The pull handle of a plug-in power supply stands on a front panel of perforated 0.8 mm steel, which would buckle under the handle's moment. This part backs the panel up from behind.

Positions are from the panel's centreline (y, left positive) and the case's underside (z), in mm.

- Handle feet: 4.5 diameter, tapped M2.5 from behind, at y -18.5 and 27.5, z 35.
- The handle's bar is 16.75 in front of the panel. It is pulled forward or pressed down with 100 N.
- A mains inlet fills y -41 to -7.9, z 5 to 29 behind the panel; a small board begins at y 32.
- The panel's own bends leave z 3 to 38.6 flat.
- Cooling air enters through the panel left of the inlet, so cover little of it.
- Needed: 20,000 a year.

Pressing the handle down gives a moment of 100 × 16.75 = 1,675 Nmm. A bar behind the feet alone would only twist with them, so a stem runs down to a screw at z 8.5. Over that 26.5 mm the moment becomes a force of 63 N.

The T is blanked from 3 mm galvanised steel. Its 7 mm stem sees 63 × 25 / 10.5 = 150 MPa where it meets the bar. At 2 mm thick it would see about 340 MPa, and plain galvanised steel would bend.

The stem stands at y -7 to 0, close beside the inlet, to leave the air holes free. The bar is 5 mm high and widens to 7 mm pads at the feet. Its top edge, at z 38.5, just clears the panel's bend. The 2.9 mm clearance holes are smaller than the sheet is thick, so they are drilled, as is the foot's M3 thread. Corners are rounded 0.9 mm for the blanking die.

CAD program (CadQuery, mm):

```python
"""Handle stay."""

import cadquery as cq

M3 = 3
HANDLE_Y = (-18.5, 27.5)
HANDLE_Z = 35
HANDLE_CLEAR = 2.9
STAY_T, STAY_W, STAY_BAR, STAY_SCREW = 3, 7, (33.5, 38.5), (-3.5, 8.5)  # takes the handle's moment off the perforated sheet
mid = lambda pair: (pair[0] + pair[1]) / 2
span = lambda pair: pair[1] - pair[0]


def patch(xs, ys):
    """A plate between two pairs of coordinates."""
    return cq.Workplane("YZ").center(mid(xs), mid(ys)).rect(span(xs), span(ys)).extrude(STAY_T)


(y, z), half = STAY_SCREW, STAY_W / 2
handle_points = [(handle_y, HANDLE_Z) for handle_y in HANDLE_Y]

stay = (
    patch(HANDLE_Y, STAY_BAR)
    .union(cq.Workplane("YZ").pushPoints(handle_points).rect(STAY_W, STAY_W).extrude(STAY_T))
    .union(patch((y - half, y + half), (z - half, HANDLE_Z)))
    .edges("|X")
    .fillet(0.9)
    .cut(cq.Workplane("YZ").pushPoints(handle_points).circle(HANDLE_CLEAR / 2).extrude(STAY_T))
    .cut(cq.Workplane("YZ").center(y, z).circle(M3 / 2).extrude(STAY_T))
)

result = stay
```
